If a leaning tricycle topples, a caster at the end of a side arm catches it. This is the arm, one on each side; four a year.

Distances are from the machine's middle, along the arm's level axis.

- Root: a slot in the frame, 20.2 mm wide and 6 mm deep, with its floor at 86.5 mm. An M8 screw comes through the floor and reaches 16 mm beyond it.
- At 469 mm one brace bears on the arm's front face and a second lies in front of the first, with one M8 bolt through all three.
- At 562 mm the caster's M10 stem, 20 mm long, enters from below.
- Loads on the caster together: 1 kN up, and 1 kN backward when it meets an edge, 72 mm below the arm's axis.
- Exposed to rain and knocks.

I use solid 6061-T6 bar, 20 mm square. It fits the root slot, whose sides keep it from twisting, and it takes threads where a hollow section would need inserts.

The critical place is the 8.4 mm brace hole, with the caster 93 mm further out. Each 1 kN bends the arm there with 93 N m. Backward, the hole leaves 773 mm³, or 120 MPa; upward it lies near the neutral axis and leaves 1,235 mm³, or 75 MPa. Together, 195 MPa at one corner is below the alloy's yield of about 240 MPa, though not by much.

The bar runs from 86.5 to 580 mm, 18 mm past the caster's axis, which leaves 13 mm of metal outside the M10 thread. That thread goes right through, so the stem uses all 20 mm. The root's M8 thread is 20 mm deep.

The backward load also twists the arm; that is to be load-tested. The same anodised bar fits either side.

The model, in CadQuery:

```python
"""Outrigger arm."""

import cadquery as cq

DROPOUT_GAP = 135
DROPOUT_BOSS = 25
ARM_SIDE, ARM_SEAT, OUTRIGGER_SPAN, CASTER_X = 20, 6, 1160, 562
STAY_FOOT_X = 469
CORE = {3: 2.5, 4: 3.3, 5: 4.2, 6: 5, 8: 6.8, 10: 8.5, 12: 10.2, 14: 12}
PITCH = {3: 0.5, 4: 0.7, 5: 0.8, 6: 1, 8: 1.25, 10: 1.5, 12: 1.75, 14: 2}
ARM_ROOT_X = DROPOUT_GAP / 2 + DROPOUT_BOSS - ARM_SEAT


def blind_thread(part, d, deep):
    """A tapped hole, with its core drilled three pitches deeper."""
    return part.cboreHole(CORE[d], d, deep, depth=deep + 3 * PITCH[d])


def make_outrigger_arm():
    """Its x is the distance from the machine's middle."""
    part = cq.Workplane("XY", origin=(ARM_ROOT_X, 0, 0)).box(
        OUTRIGGER_SPAN / 2 - ARM_ROOT_X, ARM_SIDE, ARM_SIDE, centered=(False, True, True)
    )
    part = blind_thread(part.faces("<X").workplane(origin=(ARM_ROOT_X, 0, 0)), 8, 20)
    part = part.faces("<Y").workplane(origin=(STAY_FOOT_X, 0, 0)).hole(8.4)
    part = part.faces(">Z").workplane(origin=(CASTER_X, 0, 0)).hole(10)
    return part


result = make_outrigger_arm()
```
